- Lets a customer's padlock, with a 6 mm shackle, lock the lid of a storage bench.
- Datum: the front rail's outer face, on the bench's centreline, level with the middle of the steel beam behind it. Rail and beam lean back 3.5°; the hasp hangs plumb.
- Beam: front face 20.5 mm behind the datum. Two 4.8 mm screws at x ±13 stand 17.5 mm forward out of it.
- Rail: a 10 mm hole round each screw. The rail must not be clamped, as it grows in the sun.
- Hasp: a 1.5 mm plate hanging 6 mm in front of the rail. Its slot is 11 mm wide and runs from 12.8 mm above the datum to 9.6 mm below.
- Load: the hasp pulls upward with 150 N.
- Weather from −20 to 50 °C; 40,000 a year.

The pull has to reach the steel beam and leave the rail alone. Two 9.6 mm bosses therefore pass through the rail's holes and bear on the beam itself. The screws reach 17.5 mm into them; less the 3.8 mm point, the full thread grips over just under 14 mm.

Bosses, plate and eye come out of one mould in PP-GF30, with a short slide for the shackle's hole. The material needs no rust protection.

The eye is 4.4 mm thick and 17 mm high, so it passes the slot freely. Its 8 mm hole takes the 6 mm shackle and starts 2.5 mm in front of the hasp. The rim round it is 4.5 mm wide. The bosses are weakest where they meet the beam: 150 N acts 27 mm in front of it, which gives 150 × 27/2/73 ≈ 28 MPa.

A 40 × 22 × 3 mm plate covers the rail's holes. Two small pads on it steady the hanging hasp.

CAD program (OpenSCAD, mm):

```openscad
// Padlock eye. A staple whose bosses pass through the front rail and are screwed to the beam; the hasp hangs against two pads.
//
// The origin lies 19.7 mm in front of the beam, just behind the rail's outer face; +Y points to the beam, +Z up along the leaning rail.

$fn = 96;

WALL = 3; // moulded wall
DRAFT = 0.6;
LEAN = 3.5; // legs and long walls lean inward
SEAT_FALL = 1;
TAPER = tan(DRAFT);
SLOPE = tan(LEAN);
PILOT_D = 3.8;
BOSS_D = 9.6;
FOOT_Y = 305;
WALL_SET = 14;
FLOOR_TOP = 70;
WALL_Y = FOOT_Y - FLOOR_TOP * SLOPE - WALL_SET;
WALL_AT = [-WALL_Y, FLOOR_TOP, LEAN]; // y, z, forward lean
CAP_LOW = 285;
CAP_PROUD = 1;
FRONT_BEAM_SET = 19.7;
FRONT_BEAM_H = 318.5;
HINGE_Y = 158;
HINGE_Z = 420.5;
LID_FRONT = -430;
LID_LOW = -20;
LID_AT = [HINGE_Y, HINGE_Z, SEAT_FALL];
CURL_R = 1.65;
KNUCKLE_DROP = 3.6;
EYE_Y = -282;
EYE_Z = 391;
EYE_D = 17;
EYE_HOLE = 8;
EYE_T = 4.4;
EYE_PLATE = [40, 22];
EYE_SCREW_X = 13;
PAD_D = 4;
PAD_Z = 381; // behind the hasp
EYE_AT = concat(yz(WALL_AT, 0, FRONT_BEAM_H), LEAN);
eps = 0.01;

// from the frame of a place to the common frame
function yz(place, y, z) = [
    place[0] + y * cos(place[2]) + z * sin(place[2]),
    place[1] - y * sin(place[2]) + z * cos(place[2])
];

// from the common frame to the frame of a place
function yz_inverse(place, y, z) =
    let (dy = y - place[0], dz = z - place[1])
    [dy * cos(place[2]) - dz * sin(place[2]), dy * sin(place[2]) + dz * cos(place[2])];

HASP_Y = yz(LID_AT, LID_FRONT, LID_LOW - KNUCKLE_DROP)[0];
EYE = yz_inverse(EYE_AT, EYE_Y, EYE_Z);
EYE_SEAT = (FRONT_BEAM_H - EYE_PLATE[1] / 2 - CAP_LOW) * TAPER - CAP_PROUD;
EYE_SCREWS = [-EYE_SCREW_X, EYE_SCREW_X]; // x

// faces the hasp: z runs to -Y, y runs up
module back() {
    translate([0, EYE_SEAT, 0]) rotate([90, 0, 0]) children();
}

// faces the beam: z runs to +Y
module beam() {
    translate([0, EYE_SEAT, 0]) rotate([-90, 0, 0]) children();
}

module drafted(r, h, draft = DRAFT) {
    cylinder(r1 = r, r2 = r - h * tan(draft), h = h);
}

// staple with a rounded nose
module staple() {
    length = EYE_D / 2 - EYE[0] + EYE_SEAT;
    nose_r = EYE_D / 2 - 0.5;
    nose_at = length - nose_r;
    nose_side = EYE_D / 2 - nose_at * TAPER - nose_r / cos(DRAFT);

    difference() {
        back() translate([0, EYE[1], 0]) intersection() {
            // side view
            rotate([90, 0, 90])
                linear_extrude(2 * EYE_T, center = true)
                    hull() {
                        translate([-EYE_D / 2, 0]) square([EYE_D, eps]);
                        for (side = [-1, 1])
                            translate([side * nose_side, nose_at]) circle(nose_r);
                    }
            // drafted thickness
            rotate([90, 0, 0])
                linear_extrude(2 * EYE_D, center = true)
                    polygon([
                        for (p = [[-1, -eps], [1, -eps], [1, length + eps], [-1, length + eps]])
                            [p[0] * (EYE_T / 2 - p[1] * TAPER), p[1]]
                    ]);
        }
        translate([0, EYE[0], EYE[1]])
            rotate([0, 90, 0])
                cylinder(d = EYE_HOLE, h = 2 * EYE_T, center = true);
    }
}

module plate() {
    w = EYE_PLATE[0];
    h = EYE_PLATE[1];
    back() hull()
        for (x = [-1, 1], y = [-1, 1])
            translate([x * (w / 2 - WALL), y * (h / 2 - WALL), 0])
                drafted(WALL, WALL);
}

module pads() {
    pad = yz_inverse(EYE_AT, HASP_Y - CURL_R, PAD_Z);
    tip = pad[0];
    height = pad[1];
    back()
        for (x = [-EYE_SCREW_X, EYE_SCREW_X])
            translate([x, height, 0])
                drafted(PAD_D / 2, EYE_SEAT - tip - 0.12, 3);
}

// bosses and their pilot holes
boss_h = FRONT_BEAM_SET - EYE_SEAT;

module bosses() {
    beam()
        for (x = EYE_SCREWS)
            translate([x, 0, -eps]) drafted(BOSS_D / 2, boss_h + eps);
}

module pilots() {
    beam()
        for (x = EYE_SCREWS)
            translate([x, 0, 0]) drafted((PILOT_D - 0.3) / 2, boss_h + eps, -DRAFT);
}

difference() {
    union() {
        staple();
        plate();
        pads();
        bosses();
    }
    pilots();
}
```
